A rubber bellows on a vacuum gripper is held in its metal adapter by a hollow clamping piece, which also steadies the folds when they are shut. Zero is the adapter's underside, up is positive, sizes in mm.

- Adapter: recess floor at +3; M16 x 1 socket thread from +3 to +7.5, then plain, 15 across, to a floor at +9 with a 13.2 bore through it.
- Bellows: flange 1.8 thick with a 16.2 hole, lying on the recess floor, to be squeezed by 20 to 25% whatever the torque. Neck bore 18.4.
- Folds: four inner ribs of 18.6 bore. Shut, they stack from -2.5 to -10.5 and push sideways with 5.5 N. A flat load then lies at -12 and must not be touched.
- It goes in and out through the ribs, with a simple hand tool, many times.
- Air passage at least 110 mm²; mass at most 5 g.
- Yearly need: 20,000.

The squeeze must ignore torque, so the piece needs a hard stop. A plain nose 2.2 mm long, more than the socket's 1.5 mm of plain wall, lands on the floor at +9 before the thread binds. The clamping shoulder then sits at +1.6 and leaves 1.4 mm for the flange, a squeeze of 22%.

The head is 18.2 mm across and passes the ribs with 0.2 mm a side. Below it a 16.8 mm guide runs to -10.5, as deep as the shut ribs reach and 1.5 mm short of the load. Its tip is tapered and its edges rounded where ribs slide past. The side load gives only 0.6 MPa at the relief above the head (64 N mm over 113 mm³), so air flow sets the bore: 13 mm, or 133 mm².

I turn it from aluminium 6061-T6, about 4 g, and anodise it so that the thread does not gall. Two crossed slots, 2.5 mm wide and 1.5 mm deep, take a blade.

CAD program (OpenSCAD, mm):

```openscad
// Sleeve.

$fn = 96;
eps = 0.01;

NECK_H = 3;
FLANGE_T = 1.8;  // the neck's inward flange, which seals on the recess's floor
RELIEF_W = 1.1;
RELIEF_R = 0.4;
BORE_CHAMFER = 0.3;
SOCKET_THREAD_D = 16;  // ISO 261 M16 x 1, class 6H/6h, for the sleeve
SOCKET_FLOOR = 9;  // the sleeve stops here, so the flange's squeeze does not depend on torque
SLEEVE_BORE = 13;
NOSE_D = 14.6;  // pilots the thread in; the relief above the head has the same size
NOSE_H = 2.2;  // longer than the socket's run-out, so the nose seats before the thread binds
NOSE_CHAMFER = 0.2;
SQUEEZE = 0.4;  // of the flange, 22%
HEAD_D = 18.2;  // passes the ribs and enters the neck without stretching them
HEAD_H = 3.1;
HEAD_R = 0.3;
HEAD_TAPER = 1;
GUIDE_D = 16.8;  // the ribs of the shut folds bear on it when the load pulls sideways
GUIDE_L = 10.5;  // below the adapter; it ends short of the lip at full stroke
GUIDE_LEAD = 1.5;
GUIDE_ANGLE = 30;
GUIDE_R = 0.4;  // on the edges that the ribs pass
SLOTS = 2;  // crossed; they take a blade or a coin, and pass the air when film lies on the tip
SLOT_W = 2.5;
SLOT_DEPTH = 1.5;
HEAD_TOP = NECK_H - FLANGE_T + SQUEEZE;
SLEEVE_RAMP = (SOCKET_THREAD_D - NOSE_D) / 2;
SLEEVE_THREAD_FOOT = HEAD_TOP + RELIEF_W + SLEEVE_RAMP;
SLEEVE_THREAD_TOP = SOCKET_FLOOR - NOSE_H - SLEEVE_RAMP;
GUIDE_TIP_D = GUIDE_D - 2 * GUIDE_LEAD * tan(GUIDE_ANGLE);
ARC_STEPS = 12;

// The section's corners: [radius, height, fillet]
guide = [
    [GUIDE_TIP_D / 2, -GUIDE_L, GUIDE_R],
    [GUIDE_D / 2, GUIDE_LEAD - GUIDE_L, GUIDE_R],
    [GUIDE_D / 2, HEAD_TOP - HEAD_H - HEAD_TAPER, GUIDE_R]
];
head = [
    [HEAD_D / 2, HEAD_TOP - HEAD_H, GUIDE_R],
    [HEAD_D / 2, HEAD_TOP, HEAD_R]
];
relief = [
    [NOSE_D / 2, HEAD_TOP, RELIEF_R],
    [NOSE_D / 2, HEAD_TOP + RELIEF_W, RELIEF_R]
];
thread = [
    [SOCKET_THREAD_D / 2, SLEEVE_THREAD_FOOT, 0],
    [SOCKET_THREAD_D / 2, SLEEVE_THREAD_TOP, 0]
];
nose = [
    [NOSE_D / 2, SOCKET_FLOOR - NOSE_H, RELIEF_R],
    [NOSE_D / 2, SOCKET_FLOOR - NOSE_CHAMFER, 0],
    [NOSE_D / 2 - NOSE_CHAMFER, SOCKET_FLOOR, 0]
];
bore = [
    [SLEEVE_BORE / 2, SOCKET_FLOOR, 0],
    [SLEEVE_BORE / 2, BORE_CHAMFER - GUIDE_L, 0],
    [SLEEVE_BORE / 2 + BORE_CHAMFER, -GUIDE_L, 0]
];

function xy(p) = [p[0], p[1]];
function unit(v) = v / norm(v);

// The arc of radius r that rounds corner p between its neighbours a and b
function arc(a, p, b, r) =
    let (
        u = unit(a - p),
        v = unit(b - p),
        half = acos(u * v) / 2,
        centre = p + unit(u + v) * r / sin(half),
        start = p + u * r / tan(half) - centre,
        from = atan2(start[1], start[0]),
        sweep = sign(cross(v, u)) * (180 - 2 * half)
    )
    [for (i = [0:ARC_STEPS])
        let (t = from + sweep * i / ARC_STEPS)
        centre + r * [cos(t), sin(t)]];

function rounded(points) =
    let (n = len(points))
    [for (i = [0:n - 1])
        let (p = points[i])
        each p[2] == 0
            ? [xy(p)]
            : arc(xy(points[(i + n - 1) % n]), xy(p), xy(points[(i + 1) % n]), p[2])];

module section() {
    polygon(rounded(concat(guide, head, relief, thread, nose, bore)));
}

module slots() {
    for (i = [0:SLOTS - 1])
        rotate([0, 0, i * 180 / SLOTS])
            translate([-HEAD_D / 2, -SLOT_W / 2, -GUIDE_L - eps])
                cube([HEAD_D, SLOT_W, SLOT_DEPTH + eps]);
}

module sleeve() {
    difference() {
        rotate_extrude() section();
        // Slots
        slots();
    }
}

sleeve();
```
